Inside a glider's dry hull, a battery slides on a rail, pushed by a lead screw. This part carries the rail's aft end and the drive. Positions are (port, up) in mm from the hull's axis.

- Aft: a ring, 270 mm inside, with six M5 threads on a 140.5 mm radius, from port. A hull tube with a 298 mm bore later slides over everything.
- Forward: the rail's block, M6 threads at (±32, 40) and (0, −40). The screw's bearings, 26 mm outside, lie flush in its aft face at (0, 28), and this part keeps them in.
- Motor spacers, M5 studs: (−28, 28), (30, −1), (30, 57).
- Passing through: screw journal (0, 28) with its nut, 18.5 mm across corners, cables inside the rail (0, −11), limit switch lead (32, −32), antenna lead (116, 54), sensor wire (−55, 30) with M4 screws 22 above and below.
- Connector plate centred at (0, 88), M4 at ±41, ±13; its sockets need 60 × 26 mm.
- Two cable clips, M4: (59, 95) and (−65.5, 98).

The stalled drive pushes with 1 kN. Ten a year.

Nearly everything here is a hole in one plane, so the part is a flat disc: 6061 plate, 8 mm thick, cut by laser, then drilled and tapped in a jig and anodised. Treated as a plain disc held at its screws, it sees about 18 MPa from the drive's 1 kN. The openings raise that, but there is a lot in hand. The thickness also gives the M5 and M4 screws full threads without nuts.

The disc is 292 mm across. That covers the ring's screws and still lets the hull tube pass with 3 mm to spare all round.

The screw's opening is 22 mm, which clears the nut and overlaps the bearings by 2 mm all round. The rail's cable opening is 28, with 14 mm of metal between them. The connector plate covers a 66 × 28 mm slot. The antenna lead has a 14 mm hole near the rim, and the sensor wire one of 10 mm, wide enough for its end eye. A further slot, 120 × 56 mm, lies below the rail.

CAD program (FreeCAD, mm):

```python
"""Aft bulkhead."""

import math
import FreeCAD as App
import Part
from FreeCAD import Vector

CLEARANCE = {3: 3.4, 4: 4.5, 5: 5.5, 6: 6.6, 8: 9.0, 10: 11.0}
FORWARD = Vector(1, 0, 0)
BULKHEAD_R, BULKHEAD_T, BULKHEAD_SCREW_R = 146, 8, 140.5
ANTENNA_ANGLE = 25
GUIDE_Z = -11
SCREW_Z = 28
BLOCK_SCREWS = [(-32, 40), (32, 40), (0, -40)]
PAD_SCREW_R = 45
PITCH_STANDOFFS = [(-28, 28), (30, -1), (30, 57)]
WIRE_AT, WIRE_SCREW, WIRE_HOLE = (-55, 30), 22, 10  # the hole passes the draw-wire's eye
CONNECTOR_Z = 88
CONNECTOR_SCREWS = (41, 13)
COAX_R = 128
CORD_R = 20
CORD_TAIL = 30
CORDS = {"signal": ((74, 68), 0, 45), "power": ((-74, 68), 125, 0)}  # axis, and the angles at which the coil starts on the carriage and ends on the bulkhead
CLIP_REACH = 11.5


def polar(r, angle):
    """(y, z) at an angle from port toward the top."""
    return r * math.cos(math.radians(angle)), r * math.sin(math.radians(angle))


def circle(r, count, first=0):
    return [polar(r, first + 360 * k / count) for k in range(count)]


def corners(a, b):
    return [(-a, -b), (a, -b), (a, b), (-a, b)]


def drill(d, spots):
    """What holes of one diameter remove, right through the bulkhead."""
    return [Part.makeCylinder(d / 2, BULKHEAD_T + 2, Vector(-1, y, z), FORWARD) for y, z in spots]


def slot(length, width, z):
    """What a slot along y removes, right through the bulkhead."""
    a, r = (length - width) / 2, width / 2
    p1, p2 = Vector(-1, -a, z - r), Vector(-1, a, z - r)
    p3, p4 = Vector(-1, a, z + r), Vector(-1, -a, z + r)
    wire = Part.Wire([
        Part.LineSegment(p1, p2).toShape(),
        Part.Arc(p2, Vector(-1, a + r, z), p3).toShape(),
        Part.LineSegment(p3, p4).toShape(),
        Part.Arc(p4, Vector(-1, -a - r, z), p1).toShape(),
    ])
    return Part.Face(wire).extrude(FORWARD * (BULKHEAD_T + 2))


BULKHEAD_SCREWS = circle(BULKHEAD_SCREW_R, 6)


def cord_end(name):
    """(y, z) on the straight tail of a coiled cord, and the angle at which the foot of its clip points."""
    axis, _, angle = CORDS[name]
    return tuple(map(sum, zip(axis, polar(CORD_R, angle), polar(CORD_TAIL, angle + 90)))), angle + 180


def clip_screws(clips):
    return [tuple(map(sum, zip(spot, polar(CLIP_REACH, foot)))) for spot, foot in clips]


HULL_CLIPS = [cord_end(name) for name in CORDS]
LIMIT_AT = polar(PAD_SCREW_R, -45)  # the limit switch's lead passes through here
CONNECTOR_SPOTS = corners(*CONNECTOR_SCREWS)

# tapped holes have the thread's nominal diameter
holes = (
    drill(CLEARANCE[5], BULKHEAD_SCREWS)
    + drill(4, [(y, z + CONNECTOR_Z) for y, z in CONNECTOR_SPOTS])
    + drill(CLEARANCE[6], BLOCK_SCREWS)
    + drill(5, PITCH_STANDOFFS)
    + drill(4, clip_screws(HULL_CLIPS))
    + drill(WIRE_HOLE, [WIRE_AT])
    + drill(4, [(WIRE_AT[0], WIRE_AT[1] + z) for z in (-WIRE_SCREW, WIRE_SCREW)])
)
windows = [((0, GUIDE_Z), 28), ((0, SCREW_Z), 22), (LIMIT_AT, 10), (polar(COAX_R, ANTENNA_ANGLE), 14)]

disc = Part.makeCylinder(BULKHEAD_R, BULKHEAD_T, Vector(0, 0, 0), FORWARD)
cutters = [slot(66, 28, CONNECTOR_Z), slot(120, 56, -92)]
for spot, d in windows:
    cutters += drill(d, [spot])

result = disc.cut(cutters + holes)
Part.show(result)
```
